We need the link between a robot's shoulder and elbow, 100 a year, hosed down daily, with parallel axes 350 mm apart and 250 N m peak at each. Heights count from the outer faces of its two crossed roller bearings (120 mm across, 15 thick, eight M5 on 105 mm): each joint has a 125 mm gear at 25.5 to 38.5 mm and, 35 mm either side and 58.3 mm towards the other joint, shafts with 68 mm wheels at 39 to 47 mm and 14 mm needle cups from 15 mm up; a gear plate, 146 by 220 mm with dowels 69 mm either side and 29 mm along, lies on a gasket at 47.6 mm, and a cover closes all at 77 mm. A 142 mm V-ring sits round the shoulder bearing, the elbow's 131 mm V-ring runs on the arm, an air hose is tied to one long side 15 and 130 mm from the shoulder, and the elbow's zero is set on a pad 75 mm from its axis, towards the shoulder.

Gears, motors and cables all go in from one side, so the arm is an open tray with its bearings in the floor. Milled from solid it would start as 514 × 172 × 77 mm, 18 kg of aluminium that mostly becomes chips. At 100 a year a sand casting in A356 fits better, and the open side lets one core form the inside.

The outer wall has 1.2° of draft and is 4.5 mm thick at the rim, with eight bosses for the cover's M4 screws. Gear rooms and rim are milled, and so are the seats of bearings and needle cups, which set the gear centres. The elbow's two cup seats reach past the bearing's boss, where the plain floor would leave only 1 mm of metal above the arm's cast underside, which can itself be 1 mm out. So a cast pad 22 mm across and 3 mm high stands under each, and leaves 4 mm.

Behind each bearing 9 mm of floor takes its M5 threads. The drive's torque passes these screws by, for the bearing's rings turn freely: a peak of 250 N m enters the arm at the two pinion shafts, with 250 / (2 × 0.062) = 2016 N on the teeth of each. The screws hold the ring against tilting, and even a tilting moment of 250 N m would pull the worst of them with 4 × 250 / (8 × 0.105) = 1190 N, a fraction of an M5's preload. The second end is the first turned half round, so both pairs of motors lie between the axes. A bay between the gear rooms gives the cables space.

The part in build123d (millimetres):

```python
"""Upper arm. y runs from shoulder to elbow, z toward the cover; z = 0 lies 14 mm above the bearings' outer faces."""

import math
from collections import namedtuple
from build123d import *

Gear = namedtuple("Gear", "module teeth shift thinning")
Holes = namedtuple("Holes", "face spots d depth kind through sink", defaults=("drill", True, 0))
Ring = namedtuple("Ring", "bore outside width inner_pcd outer_pcd count screw")
UPPER_ARM = 350
LEAD = -0.5
PRESS = 0.02
DRAFT = math.tan(math.radians(1.2))
PITCH = {2: 0.4, 2.5: 0.45, 3: 0.5, 4: 0.7, 5: 0.8, 6: 1, 8: 1.25, 10: 1.5}
CLOSED_CUP = (10, 14, 10)
THIN_GAP = 0.4
PINION, OUTPUT_GEAR = Gear(1, 12, 0.4, 0.04), Gear(1, 124, -0.4, 0.14)
MAIN_RING = Ring(55, 120, 15, 65, 105, 8, 5)
RING_OUT = -14
RING_IN = 1
FLOOR_Z = 10
LEDGE_Z = 34
GEAR_ROOM_R = 63.5
SEAT_Z = 1
SHAFT_X = 35
PLATE_END = 147
ROOM_HALF = 70
ROOM_END = 133
BIG_SEAL, MID_SEAL, SMALL_SEAL = (142, 157, 9), (118, 131, 8), (86, 95, 7)  # bore, outside, height
BIG_RIM, MID_RIM, SMALL_RIM = (seal[1] / 2 + 4 for seal in (BIG_SEAL, MID_SEAL, SMALL_SEAL))  # the faces that their lips run on
ARM_R = (86, 78)
ARM_WALL = 4.5
ARM_RIM_Z = 63
ARM_SCREW_INSET, ARM_BOSS_R, J2_SEAL_Z = 5.5, 4.5, -6
SLEEVE_TIES = [(35, 15, -55), (35, 130, 10)]  # on the arm's back: from its rim, along it, and turned
ELBOW_LUG = ((0, -75), (22, 22), -2, 13)  # spot, size, from, to; it runs down to the arm's face so that the pattern draws
CUP_PAD_R, CUP_PAD_Z = 11, -3  # cast pads under the elbow's needle cups, which reach past the bearing's boss


def polar(r, angle):
    return r * math.cos(math.radians(angle)), r * math.sin(math.radians(angle))


def circle_of(pcd, count, start=0):
    return [polar(pcd / 2, start + 360 * k / count) for k in range(count)]


def both_sides(*spots):
    return [(side * x, y) for x, y in spots for side in (1, -1)]


def above(z, on=Plane.XY):
    """The face at z that looks along the plane's normal."""
    return on.offset(z)


def below(z, on=Plane.XY):
    """The face at z that looks the other way; x is kept."""
    return Plane(on.offset(z).origin, on.x_dir, -on.z_dir)


def outline(points):
    """A closed run of corners as lines (start, end) and arcs (start, middle, end)."""
    runs = []
    for before, (x, y, *size), after in zip([points[-1], *points], points, [*points[1:], points[0]]):
        here = complex(x, y)
        back, on = ((way := complex(*p[:2]) - here) / abs(way) for p in (before, after))
        if not size:
            runs.append([here])
        elif size[0] < 0:
            runs.append([here - back * size[0], here - on * size[0]])
        else:
            half = math.asin(abs(back - on) / 2)
            leg, rise = size[0] / math.tan(half), size[0] / math.sin(half) - size[0]
            runs.append([here + back * leg, here + (back + on) / abs(back + on) * rise, here + on * leg])
    edges = []
    for run, following in zip(runs, [*runs[1:], runs[0]]):
        edges += [edge for edge in (run, [run[-1], following[0]]) if abs(edge[0] - edge[-1]) > 1e-6]
    return [[(p.real, p.imag) for p in edge] for edge in edges]


def figure(points):
    with BuildSketch() as sketch:
        with BuildLine():
            for edge in outline(points):
                Line(*edge) if len(edge) == 2 else ThreePointArc(*edge)
        make_face()
    face = sketch.face()
    return face if face.normal_at().Z > 0 else -face


def turned(profile, on=Plane.XY, mode=Mode.ADD):
    """Revolves corners (radius, z) about the plane's normal."""
    revolve(Plane(on.origin, on.x_dir, -on.y_dir) * figure(profile), Axis(on.origin, on.z_dir), mode=mode)


def prism(sketch, z0, z1, on=Plane.XY, mode=Mode.ADD):
    extrude(on.offset(z0) * sketch, z1 - z0, on.z_dir, mode=mode)


def rounds(d, z0, z1, spots=((0, 0),), on=Plane.XY, mode=Mode.ADD):
    with Locations(*[on.location * Pos(x, y, (z0 + z1) / 2) for x, y in spots]):
        Cylinder(d / 2, abs(z1 - z0), mode=mode)


def bore(d, z0, z1, spots=((0, 0),), on=Plane.XY):
    rounds(d, z0, z1, spots, on, Mode.SUBTRACT)


def panel(width, height, r):
    return figure([(x * width / 2, y * height / 2, r) for x, y in ((1, -1), (1, 1), (-1, 1), (-1, -1))])


def drilled_depth(holes):
    """How deep the full diameter of the drill goes in a blind hole."""
    return holes.depth + {"tap": 3 * PITCH.get(holes.d, 0), "ream": 1}.get(holes.kind, 0)


def drill_size(holes):
    return holes.d - {"tap": PITCH.get(holes.d, 0), "ream": 0.2}.get(holes.kind, 0)


def drill(*patterns):
    """Drilled, tapped, reamed, countersunk and flat-bottomed holes."""
    for holes in patterns:
        for spot in holes.spots if holes.sink else ():
            turned([(0, 0.3), (holes.sink / 2 + 0.3, 0.3), (0, -holes.sink / 2)], Plane(holes.face.location * Pos(*spot)), Mode.SUBTRACT)
        if not holes.through and holes.kind == "drill":
            for spot in holes.spots:
                turned([(0, 0), (holes.d / 2, 0), (holes.d / 2, -holes.depth), (0, -holes.depth - 0.3 * holes.d)], Plane(holes.face.location * Pos(*spot)), Mode.SUBTRACT)
            continue
        bore(holes.d, -holes.depth, 0, holes.spots, holes.face)
        if not holes.through and holes.kind in ("tap", "ream"):
            bore(drill_size(holes), -drilled_depth(holes), 0, holes.spots, holes.face)


def centres(a, b):
    return a.module * (a.teeth + b.teeth) / 2


def outer_spots(ring):
    return circle_of(ring.outer_pcd, ring.count, 180 / ring.count)


def seat(d, depth, face, lead=LEAD):
    """A bored seat with its lead-in."""
    turned([(0, 0), (d / 2 - lead, 0), (d / 2, lead), (d / 2, -depth), (0, -depth)], face, Mode.SUBTRACT)


def lug(spot, size, z0, z1, on):
    """A cast pad against which an axis is set to its zero."""
    loft([on.location * Pos(*spot, z) * panel(*(side + (z1 - z) / 6 for side in size), 2) for z in (z0, z1)])


SHAFT_Y = math.sqrt(centres(PINION, OUTPUT_GEAR) ** 2 - SHAFT_X ** 2)
SHAFTS = both_sides((SHAFT_X, SHAFT_Y))
PLATE_SCREWS, PLATE_DOWELS = both_sides((68.5, 20), (50, 140), (48.5, -48.5)), both_sides((69, 29))
SILL_Z = LEDGE_Z - THIN_GAP


def housing_holes(on, screws, dowels):
    """What a main drive needs of its housing: threads for bearing and gear plate, and dowel holes."""
    return [Holes(below(RING_IN, on), outer_spots(MAIN_RING), 5, FLOOR_Z - RING_IN, "tap"),
            Holes(above(SILL_Z, on), screws, 4, 10, "tap", False), Holes(above(SILL_Z, on), dowels, 4, 6, "ream", False)]


CUP_SEAT = CLOSED_CUP[1] - PRESS


def pinion_seats(on):
    bore(CUP_SEAT, SEAT_Z, FLOOR_Z, SHAFTS, on)


ARM_ENDS = (Plane.XY, Plane((0, UPPER_ARM, 0), (-1, 0, 0), (0, 0, 1)))
ARM_SCREWS = [*both_sides((ARM_R[0] - ARM_SCREW_INSET, 0), (sum(ARM_R) / 2 - ARM_SCREW_INSET, UPPER_ARM / 2), (ARM_R[1] - ARM_SCREW_INSET, UPPER_ARM)),
              (0, ARM_SCREW_INSET - ARM_R[0]), (0, UPPER_ARM + ARM_R[1] - ARM_SCREW_INSET)]
ARM_TAPER = math.degrees(math.asin((ARM_R[0] - ARM_R[1]) / UPPER_ARM))
ARM_BACK = Rot(0, 0, ARM_TAPER) * Plane((ARM_R[0], 0, ARM_RIM_Z), (-DRAFT, 0, -1), (1, 0, -DRAFT)).location
SLEEVE_THREADS = [Holes(Plane(ARM_BACK * Pos(x, y) * Rot(0, 0, turn)), [(0, 0)], 4, 7, "tap", False) for x, y, turn in SLEEVE_TIES]
ARM_HOLES = [Holes(above(ARM_RIM_Z), ARM_SCREWS, 4, 13, "tap", False),
             *(holes for end in ARM_ENDS for holes in housing_holes(end, PLATE_SCREWS, PLATE_DOWELS))]


def arm_outline(inset=0.0, z=0.0):
    low, high = (r - inset for r in ARM_R)
    (x0, y0), (x1, y1) = polar(low, ARM_TAPER), polar(high, ARM_TAPER)
    with BuildSketch(Plane.XY.offset(z)) as sketch:
        with BuildLine():
            ThreePointArc((-x0, y0), (0, -low), (x0, y0))
            Line((x0, y0), (x1, UPPER_ARM + y1))
            ThreePointArc((x1, UPPER_ARM + y1), (0, UPPER_ARM + high), (-x1, UPPER_ARM + y1))
            Line((-x1, UPPER_ARM + y1), (-x0, y0))
        make_face()
    return sketch.sketch


def arm_inside(inset=0.0, z=0.0):
    """The room inside the wall, round the bosses of the cover's screws."""
    with BuildSketch(Plane.XY.offset(z)) as sketch:
        add(arm_outline(ARM_WALL + inset))
        with Locations(*ARM_SCREWS):
            Circle(ARM_BOSS_R + inset, mode=Mode.SUBTRACT)
        wall = arm_outline(ARM_WALL + inset).wire()
        fillet([v for v in sketch.vertices() if wall.distance_to(v) < 0.01], 6.5 - inset)
    return sketch.sketch


def gear_room(inset=0.0):
    with BuildSketch() as sketch:
        Circle(GEAR_ROOM_R - inset)
        half = [(50 - inset, 17), (ROOM_HALF - inset, 42, 30), (ROOM_HALF - inset, ROOM_END - inset, 12)]
        add(figure(half + [(-x, *rest) for x, *rest in reversed(half)]))
    return sketch.sketch


def upper_arm_body(stock=0.0):
    low, high, spigot = ARM_R[0] - 3, ARM_R[1] - 3, BIG_SEAL[0] / 2
    with BuildPart() as part:
        loft([arm_outline(ARM_RIM_Z * DRAFT), arm_outline(-stock * DRAFT, ARM_RIM_Z + stock)])
        fillet(part.edges().group_by(Axis.Z)[0], 10)
        turned([(0, RING_OUT - stock), (spigot + stock * 0.8, RING_OUT - stock), (spigot + stock, J2_SEAL_Z - stock),
                (low, J2_SEAL_Z - stock), (low + 1, FLOOR_Z), (0, FLOOR_Z)])
        turned([(0, RING_OUT - stock), (MID_RIM - stock / 4, RING_OUT - stock), (high + 1, FLOOR_Z), (0, FLOOR_Z)], ARM_ENDS[1])
        lug(*ELBOW_LUG, below(0, ARM_ENDS[1]))
        for x, y in SHAFTS:
            turned([(0, CUP_PAD_Z), (CUP_PAD_R, CUP_PAD_Z), (CUP_PAD_R + 1, FLOOR_Z), (0, FLOOR_Z)], Plane(ARM_ENDS[1].location * Pos(x, y)))
    return part.part


def cable_bay():
    """The hollow between the two gear rooms"""
    with BuildPart() as part:
        prism(Pos(0, UPPER_ARM / 2) * panel(138, UPPER_ARM - 2 * PLATE_END - 2, 12), 6, LEDGE_Z + 4)
    return part.part


with BuildPart() as part:
    add(upper_arm_body())
    add(cable_bay(), mode=Mode.SUBTRACT)
    prism(arm_inside(), SILL_Z, ARM_RIM_Z, mode=Mode.SUBTRACT)
    for end in ARM_ENDS:
        prism(gear_room(), FLOOR_Z, LEDGE_Z, end, Mode.SUBTRACT)
        seat(MAIN_RING.outside, MAIN_RING.width, below(RING_OUT, end))
        bore(94, RING_IN, FLOOR_Z, on=end)
        pinion_seats(end)
    drill(*ARM_HOLES, *SLEEVE_THREADS)

result = part.part
```
